- Makes a glowing ring round a cooker's knob, keeps rain out of the panel and steadies the valve's stem.
- Datum: the panel's outer face and the stem's axis. The face leans back 30° from upright.
- The panel has a 30 mm window, lit from behind. A foam gasket round it, 36 mm outside and 2.4 mm thick, should be squeezed to 1.5 mm.
- A bezel surrounds the ring: bore 62.9 mm at 1.5 mm up, 63.5 mm at its top, 9 mm up. Its own floor, 1.5 mm thick with a 36.6 mm hole, lies on the panel under the ring.
- Two bezel bosses, 6.4 mm in diameter and 3.1 mm high, stand 22 mm either side of the axis. Screw heads of 8 mm sit on them.
- Stem: 7.94 mm, round up to 9 mm; a flat starts there. It turns, and moves in 3 mm.
- Knob: 58.4 mm across, lower rim at 7.5 mm, hub 14 mm across from 9 mm up. Both move with the stem.
- 4,000 a year, outdoors.

It must pass light, seal and act as a bearing, and one moulding in opal polycarbonate does all three.

The floor lies from 1.5 to 3 mm above the panel. The foam lifts it off the bezel's floor against the screw heads, so the gasket is pressed to 1.6 mm, 0.1 mm short of the 1.5 mm asked. That is still a third off its 2.4 mm, enough for foam to keep rain out. To reach 1.5 mm, the floor needs a land on its underside, 36 mm across and 0.1 mm high; it goes into the hole in the bezel's floor and leaves the play at the screws as it is. The two 6.6 mm holes clear the bosses, and the screw heads overlap their edges, so they hold the ring with 0.1 mm of play and can't crack it.

A thin wall rises to 9 mm, flush with the bezel. It carries the light up round the knob, with about 1 mm of gap to it.

In the middle a collar bears the stem in an 8.15 mm bore, 4 mm long. It stands 2.5 mm above the floor, so water on the floor doesn't run down the stem. It ends at 5.5 mm: pushed in, the stem's flat and the knob's hub come down to 6 mm and stay clear.

CAD program (OpenSCAD, mm):

```openscad
// Light ring. Shuts the panel's window. Its collar bears the stem and sheds rain.

$fn = 96;

TIE_X = 22;
BEZEL_BORE = 63.5;
BEZEL_H = 9;
BEZEL_WALL = 1.5;
BEZEL_BOSS = 6.4;
// the stem's outer bearing in the light ring
BEARING_BORE = 8.15;
BEARING_D = 11.5;
BEARING_Z = 5.5;

r = BEZEL_BORE / 2 - 0.15;
w = BEZEL_WALL;
bore = BEARING_BORE / 2;
collar = BEARING_D / 2;
fillet = 0.5;

module ring() {
    rotate_extrude($fn = 256)
        offset(r = -fillet) offset(delta = fillet)
            polygon([
                [bore, w], [r - 0.6, w], [r, BEZEL_H], [r - 1.3, BEZEL_H],
                [r - 1.6, 2 * w], [collar + 0.1, 2 * w],
                [collar, BEARING_Z], [bore, BEARING_Z]
            ]);
}

module ties() {
    for (x = [-TIE_X, TIE_X])
        translate([x, 0, 0])
            cylinder(h = BEZEL_H, r = BEZEL_BOSS / 2 + 0.1);
}

difference() {
    ring();
    ties();
}
```
